- Brings a belt's drive into a robot's wrist and turns a bevel gear there.
- Datum: the point where the bevel gears' axes meet; z runs outward along the shaft.
- Bevel gear: bore 10.02 mm, back face at z = 24 mm, 3 mm key, held lengthwise by its own M4 set screw opposite the key. A loose ring 5 mm long lies behind it.
- Two ball bearings, 10 × 22 × 6 mm, begin at z = 29 and 52 mm. Their inner rings turn with the shaft.
- Belt pulley: bore 10.02 mm, 11 mm wide, centred at z = 68.5 mm, 3 mm key, held by a set screw in the same way.
- The second gear's shaft lies across, so nothing may reach below z = 10 mm.
- 0.9 N·m, 150 N of belt pull, up to 5,000 rpm.
- 120 a year.

Everything on this shaft has a 10 mm bore, so it is one diameter with a collar. The collar, 13 mm across and 17 mm long, fills the space between the bearings from z = 35 to 52 mm. Both inner rings bear against it, and it is low enough to stay off their outer rings.

The seats are ground to 10.01 mm in one holding, so that they run true to each other. That gives a light press in the bearings, while gear and pulley, bored a little larger, still slide on.

Key seats 3 mm wide and 8 mm long lie under the gear and the pulley, clear of the bearing seats. They leave 8.2 mm of core, where 0.9 N·m gives about 8 MPa. The belt pulls 13.5 mm outside the outer bearing's middle: 2 N·m, or 20 MPa.

The shaft is turned from 42CrMo4, 63 mm long, from z = 11 to 74 mm.

The model, in FreeCAD:

```python
"""Cross shaft."""

import FreeCAD as App
import Part
from FreeCAD import Vector

KEY_DEPTH = {3: 1.8, 6: 3.5, 10: 5}
LEAD_IN = 0.5  # chamfer on seats, spigots and shaft ends

SMALL_SHAFT = 10
BELT_RISE = 10.5
FORE_HALF = 58
CROSS_SHAFT = [(SMALL_SHAFT + 0.01, 24), (13, 17), (SMALL_SHAFT + 0.01, 22)], 11
CROSS_KEYS = [(3, 8, 18), (3, 8, FORE_HALF + BELT_RISE)]


def contour(steps, start):
    """The (radius, z) points of a stepped diameter, with a lead-in on every outer corner."""
    points, z = [], start
    for k, (d, length) in enumerate(steps):
        drops = [(d - steps[n][0]) / 2 if 0 <= n < len(steps) else 1 for n in (k - 1, k + 1)]
        r, end = d / 2, z + length
        points += [(r - LEAD_IN, z), (r, z + LEAD_IN)] if drops[0] > LEAD_IN else [(r, z)]
        points += [(r, end - LEAD_IN), (r - LEAD_IN, end)] if drops[1] > LEAD_IN else [(r, end)]
        z = end
    return points


def section(steps, start):
    """Half the section of a turned piece whose axis is z."""
    outer = contour(steps, start)
    corners = [(0, start)] + outer + [(0, outer[-1][1]), (0, start)]
    return Part.Face(Part.makePolygon([Vector(r, 0, z) for r, z in corners]))


def key_seat(d, width, length, z):
    """The face of a DIN 6885 key seat's floor in a shaft along z; the key stands toward +x."""
    half = width / 2
    x = d / 2 - KEY_DEPTH[width]
    low, high = z - length / 2 + half, z + length / 2 - half
    edges = [
        Part.LineSegment(Vector(x, half, low), Vector(x, half, high)).toShape(),
        Part.Arc(Vector(x, half, high), Vector(x, 0, high + half), Vector(x, -half, high)).toShape(),
        Part.LineSegment(Vector(x, -half, high), Vector(x, -half, low)).toShape(),
        Part.Arc(Vector(x, -half, low), Vector(x, 0, low - half), Vector(x, half, low)).toShape(),
    ]
    return Part.Face(Part.Wire(edges))


part = section(*CROSS_SHAFT).revolve(Vector(0, 0, 0), Vector(0, 0, 1), 360)
for key in CROSS_KEYS:
    part = part.cut(key_seat(SMALL_SHAFT, *key).extrude(Vector(5, 0, 0)))

result = part
Part.show(result)
```
